Needed: the cross wall that ties two gear cases together at the rear of a tracked robot's body and closes the body toward the track drum. Twenty are made a year.

- The cases' flat faces are 108 mm apart. Each has M4 clearance holes 51 mm above and below axle height, and holes for 4 mm dowels at 30 mm.
- Skins lie 58 mm above and below axle height. Each is held by M3 screws 32 and 84 mm from the inner case, on the wall's middle plane.
- On one side a drum of 131.6 mm diameter turns, its axis 72 mm from that plane. On the other, 42 mm motors lie with their axes 26.5 mm away.
- One end is pushed up or down against the other with 221 N, a quarter of the robot's 883 N payload.
- Water and grit reach the drum side.

The drum leaves 6.2 mm on one side of the middle plane and the motors 5.5 mm on the other. An 8 mm plate fits with air on both sides, and is just thick enough for M4 threads in its ends.

The load asks for little: 221 N over a 2 mm web 94 mm high is about 1.2 MPa. So I mill a 6 mm deep pocket from the body's side and leave a 2 mm web, which keeps the wall closed. The drum side stays flat.

The rim is set by the holes. Along the skins it is 11 mm wide, so that the M4 threads run lengthwise inside it and the M3 holes end before the pocket. At the ends 10 mm is enough for dowel holes 7.5 mm deep. Milling from 6061 plate needs no tooling. The holes in the edges are drilled in a jig. Those for the dowels are then finish-reamed through case and wall together, with the two screwed to each other.

The model, in CadQuery:

```python
"""Rear bulkhead. x runs outward from the inner case, y up from axle height; the pocket, at +z, faces into the body.

The thickness of the robot's central plate, the spine, SPINE_T, helps to set this wall's length.
"""

import cadquery as cq

THREAD_PITCH = {3: 0.5, 4: 0.7, 5: 0.8}
GRIP = 0.03  # what a reamed hole is under the pin or cup that is pressed into it
FRAME_R = 58  # half the height
SPINE_T = 8
SIDE_AT = 160
WINDOW_R = 6
BULKHEAD_X, BULKHEAD_T, BULKHEAD_WEB = 72, 8, 2  # its middle, from the axle
BULKHEAD_RAIL, BULKHEAD_END = 11, 10  # its rim along the skins, at a gear case
BULKHEAD_BOLT_Y = 51
BULKHEAD_THREAD = 12.5
BULKHEAD_DOWEL_Y = 30
BULKHEAD_DOWEL_D = 4
BULKHEAD_DOWEL_IN = 7
SLIDE_STRIP_AT = 60
SKIN_SCREW_AT = 112
CASE_H = 24
CASE_AT = SIDE_AT - CASE_H
TRACK_CASE_AT = SPINE_T / 2 + CASE_H
CASE_BOLTS = [(BULKHEAD_X, s * BULKHEAD_BOLT_Y) for s in (1, -1)]
CASE_LOCATORS = [(BULKHEAD_X, s * BULKHEAD_DOWEL_Y) for s in (1, -1)]


def bored(plane, points, d, depth):
    return cq.Workplane(plane).pushPoints(points).circle(d / 2).extrude(-depth)


def tapped(plane, points, size, depth):
    """A blind thread, with its core hole three pitches deeper."""
    pitch = THREAD_PITCH[size]
    thread = bored(plane, points, size, depth)
    return thread.union(bored(plane, points, size - pitch, depth + 3 * pitch))


EDGE_THREAD = 7

length = CASE_AT - TRACK_CASE_AT

pocket = (
    cq.Workplane("XY", origin=(length / 2, 0, BULKHEAD_WEB - BULKHEAD_T / 2))
    .rect(length - 2 * BULKHEAD_END, 2 * (FRAME_R - BULKHEAD_RAIL))
    .extrude(BULKHEAD_T - BULKHEAD_WEB)
    .edges("|Z")
    .fillet(WINDOW_R + 0.5)
)
wall = (
    cq.Workplane("XY")
    .box(length, 2 * FRAME_R, BULKHEAD_T, centered=(False, True, True))
    .cut(pocket)
)

# The ends that are dowelled and bolted to a gear case: x, and the way they face.
for x, way in ((length, 1), (0, -1)):
    plane = cq.Plane(origin=(x, 0, 0), xDir=(0, 1, 0), normal=(way, 0, 0))
    wall = wall.cut(tapped(plane, [(y, 0) for _, y in CASE_BOLTS], 4, BULKHEAD_THREAD))
    wall = wall.cut(
        bored(plane, [(y, 0) for _, y in CASE_LOCATORS], BULKHEAD_DOWEL_D - GRIP, BULKHEAD_DOWEL_IN + 0.5)
    )

for s in (1, -1):
    plane = cq.Plane(origin=(0, s * FRAME_R, 0), xDir=(1, 0, 0), normal=(0, s, 0))
    points = [(x - TRACK_CASE_AT, 0) for x in (SLIDE_STRIP_AT, SKIN_SCREW_AT)]
    wall = wall.cut(tapped(plane, points, 3, EDGE_THREAD + 1))

result = wall
```
